This is the tool-side half of a robot's tool coupling. The robot half clamps down on its upper face. Datum: centre of that face, z up, x towards the signal module, mm.
- Hardened lock ring Ø83, seat at z -12, six M4 at r 35.5 from 0°. The lock pulls it upwards with up to 7,200 N. Under it, keep Ø62 clear for the lock: its balls stand out to Ø61, and to Ø61.8 at the end of its wear travel.
- Adapter below, at z -30: spigot Ø80 x 2.5; six M8 at r 50 from 0°, screwed from above; two 8 mm dowels standing 6.5 up at r 50, -30° and 150°.
- Guide bushings Ø18 x 12 at r 54, 35° and 210°; their pins reach 15 deep.
- Five air passages at r 63.5, every 20° from -130° to -50°, each to a 1/8 pipe fitting at the rim.
- Module on a flat at x 60.5: M3 at y ±20, z -6.5 and -21; 3 mm dowels at y ±12.5, z -8.5.
- Room Ø165. As light as practical. 50 a year.

The lock pulls the steel ring out of its seat, so the six M4 threads are in the load path: 7,200 / 6 = 1,200 N each. I tap them 10 mm deep into solid 6061. The body is turned for its bores, then milled and drilled, and hard anodised against wear at the coupling face.

Below the ring the bore is Ø63. At the bottom a recess Ø80, 3 deep, takes the adapter's 2.5 mm spigot without bottoming.

The M8 heads sink 18 mm, which leaves 12 mm of metal under them. Each air passage drops 15 mm and meets its pipe port at mid-height. Under the bushings a Ø13 hole runs on to 17 deep, clear of the pin tips.

The side away from the ports has metal to spare. A curved pocket 13 wide and 26 deep, open below, takes out 1,370 mm² × 26 mm, or about 0.1 kg, and leaves 4 mm under the coupling face.

CAD program (CadQuery, mm):

```python
"""Tool body."""

import math
import cadquery as cq


def polar(radius, angle):
    return radius * math.cos(math.radians(angle)), radius * math.sin(math.radians(angle))


def ring_of(radius, count, start=0):
    return [polar(radius, start + k * 360 / count) for k in range(count)]


def tan(angle):
    return math.tan(math.radians(angle))


PIPE, PIPE_PITCH, PIPE_CORE = 9.73, 0.907, 8.8  # 1/8 pipe thread, ISO 228 and ISO 7
PITCH = {2: 0.4, 2.5: 0.45, 3: 0.5, 4: 0.7, 5: 0.8, 6: 1, 8: 1.25, PIPE: PIPE_PITCH}
CORE = {2: 1.6, 2.5: 2.05, 3: 2.5, 4: 3.3, 5: 4.2, 6: 5, 8: 6.8, PIPE: PIPE_CORE}
CLEAR = {2: 2.4, 2.5: 2.9, 3: 3.4, 4: 4.5, 5: 5.5, 6: 6.6, 8: 8.7}
SINK = {2: 4.2, 3: 6, 4: 8, 5: 9.5, 6: 11, 8: 13.6}  # counterbores
RUN_OUT = 2.5  # pitches of plain core under a blind thread
POINT, JIG_POINT = 140, 118  # drill points: carbide on the machines, high-speed steel in the jig
LEAD = 0.5  # lead-in chamfer
EDGE = 1  # chamfer round the changer's faces
CHANGER_D, FLAT = 150, 60.5
TOOL_H = 30
BOLT_R = 50
BOLTS = ring_of(BOLT_R, 6)
DOWELS = ring_of(BOLT_R, 2, -30)
DOWEL_D = 8
DOWEL_IN = 9.5
DOWEL_LEAD = 0.3
DOWEL_PRESS, DOWEL_PLAY = 0.03, 0.04  # dowels are bought, so their holes are reamed under and over size
TOOL_SINK = 18
PORT_ANGLES = [-130, -110, -90, -70, -50]
TOOL_PORT_Z = -TOOL_H / 2
PORT_TAP, PORT_DRILL = 8, 13
PASSAGE_D, PASSAGES = 5, [polar(63.5, a) for a in PORT_ANGLES]
RING_D = 83
RING_SCREWS = ring_of(35.5, 6)
RACE_SEAT = 12
RACE_TAP = 10
TOOL_BORE = 63
PINS = [polar(54, 35), polar(54, 210)]  # not quite opposite: the tool fits one way only
BUSH_D = 18
BUSH_L = 12
PIN_ROOM_D = 13
PIN_ROOM = 17
KIDNEY_R, KIDNEY_W, KIDNEY_ANGLES, KIDNEY_DEEP = 65, 13, (52, 136), 26  # lightening pocket under the tool half
SPIGOT_D = 80
SPIGOT_SEAT = 3
MODULE_Z = 3.5
MODULE_SCREWS, MODULE_TAP = [(y, z) for y in (20, -20) for z in (10, 24.5)], 7
MODULE_DOWELS = [(12.5, 12), (-12.5, 12)]  # they set the gap and the contacts' places, so any tool fits any master
MODULE_DOWEL_D = 3
MODULE_DOWEL_HOLE = 7.5


def turned(points):
    """A solid turned about z from its half section (radius, height)."""
    return cq.Workplane("XZ").polyline(points).close().revolve(360, (0, 0, 0), (0, 1, 0)).val()


def drill_end(d, depth, point=POINT):
    """The end of a blind hole's half section, with the drill's point."""
    return [(d / 2, -depth), (0, -depth - d / 2 / tan(point / 2))]


def drilled(d, depth, point=POINT):
    """A blind hole that ends in the drill's point."""
    return turned([(0, 0), (d / 2, 0), *drill_end(d, depth, point)])


def tapped(d, depth, drill_depth=None, point=POINT):
    drill_depth = drill_depth or depth + RUN_OUT * PITCH[d]
    return turned([(0, 0), (d / 2, 0), (d / 2, -depth), (CORE[d] / 2, -depth),
                   *drill_end(CORE[d], drill_depth, point)])


def reamed(d, depth):
    """A blind dowel hole with its lead-in."""
    return turned([(0, 0), (d / 2 + DOWEL_LEAD, 0), (d / 2, -DOWEL_LEAD), *drill_end(d, depth)])


def holes(hole, plane, points):
    """The same hole at each point of a plane whose normal points out of the face."""
    return cq.Workplane(plane).pushPoints(points).eachpoint(lambda loc: hole.moved(loc), True)


def on_flat(points):
    """A module's holes on the tool half."""
    return [(y, MODULE_Z - z) for y, z in points]


TOOL_BORES = [(RING_D / 2 + LEAD, 0), (RING_D / 2, -LEAD), (RING_D / 2, -RACE_SEAT), (TOOL_BORE / 2, -RACE_SEAT),
              (TOOL_BORE / 2, SPIGOT_SEAT - TOOL_H), (SPIGOT_D / 2, SPIGOT_SEAT - TOOL_H), (SPIGOT_D / 2, LEAD - TOOL_H), (SPIGOT_D / 2 + LEAD, -TOOL_H)]


def kidney():
    first, last = KIDNEY_ANGLES
    middle = (first + last) / 2
    inner, outer = KIDNEY_R - KIDNEY_W / 2, KIDNEY_R + KIDNEY_W / 2

    def tip(angle, side):
        x, y = polar(KIDNEY_R, angle)
        dx, dy = polar(KIDNEY_W / 2, angle + side * 90)
        return x + dx, y + dy

    return (
        cq.Workplane("XY", origin=(0, 0, -TOOL_H))
        .moveTo(*polar(outer, first))
        .threePointArc(polar(outer, middle), polar(outer, last))
        .threePointArc(tip(last, 1), polar(inner, last))
        .threePointArc(polar(inner, middle), polar(inner, first))
        .threePointArc(tip(first, -1), polar(outer, first))
        .close()
        .extrude(KIDNEY_DEEP)
    )


top = cq.Plane.named("XY")
race = cq.Plane.named("XY", origin=(0, 0, -RACE_SEAT))
bottom = cq.Plane(origin=(0, 0, -TOOL_H), xDir=(1, 0, 0), normal=(0, 0, -1))  # its y runs along -y
flat = cq.Plane.named("YZ", origin=(FLAT, 0, 0))

body = (
    cq.Workplane("XY")
    .circle(CHANGER_D / 2)
    .extrude(-TOOL_H)
    .intersect(cq.Workplane("XY").box(2 * FLAT, 2 * CHANGER_D, 2 * TOOL_H))
    .faces("|Z")
    .edges()
    .chamfer(EDGE)
)
body = body.cut(cq.Workplane(obj=turned([(0, 0), *TOOL_BORES, (0, -TOOL_H)])))
body = body.cut(kidney())
body = (
    body.copyWorkplane(cq.Workplane("XY"))
    .pushPoints(BOLTS)
    .cboreHole(CLEAR[8], SINK[8], TOOL_SINK)
)
body = body.cut(holes(tapped(4, RACE_TAP), race, RING_SCREWS))

bush = turned([(0, 0), (BUSH_D / 2 + LEAD, 0), (BUSH_D / 2, -LEAD), (BUSH_D / 2, -BUSH_L),
               (PIN_ROOM_D / 2, -BUSH_L), *drill_end(PIN_ROOM_D, PIN_ROOM)])
body = body.cut(holes(bush, top, PINS))
body = body.cut(holes(drilled(PASSAGE_D, -TOOL_PORT_Z), top, PASSAGES))

port = tapped(PIPE, PORT_TAP, drill_depth=PORT_DRILL, point=JIG_POINT)
for a in PORT_ANGLES:
    side = cq.Plane(origin=(*polar(CHANGER_D / 2, a), TOOL_PORT_Z), xDir=(0, 0, 1), normal=(*polar(1, a), 0))
    body = body.cut(holes(port, side, [(0, 0)]))

body = body.cut(holes(reamed(DOWEL_D + DOWEL_PLAY, DOWEL_IN), bottom, [(x, -y) for x, y in DOWELS]))
body = body.cut(holes(tapped(3, MODULE_TAP), flat, on_flat(MODULE_SCREWS)))
body = body.cut(holes(reamed(MODULE_DOWEL_D - DOWEL_PRESS, MODULE_DOWEL_HOLE), flat, on_flat(MODULE_DOWELS)))

result = body
```
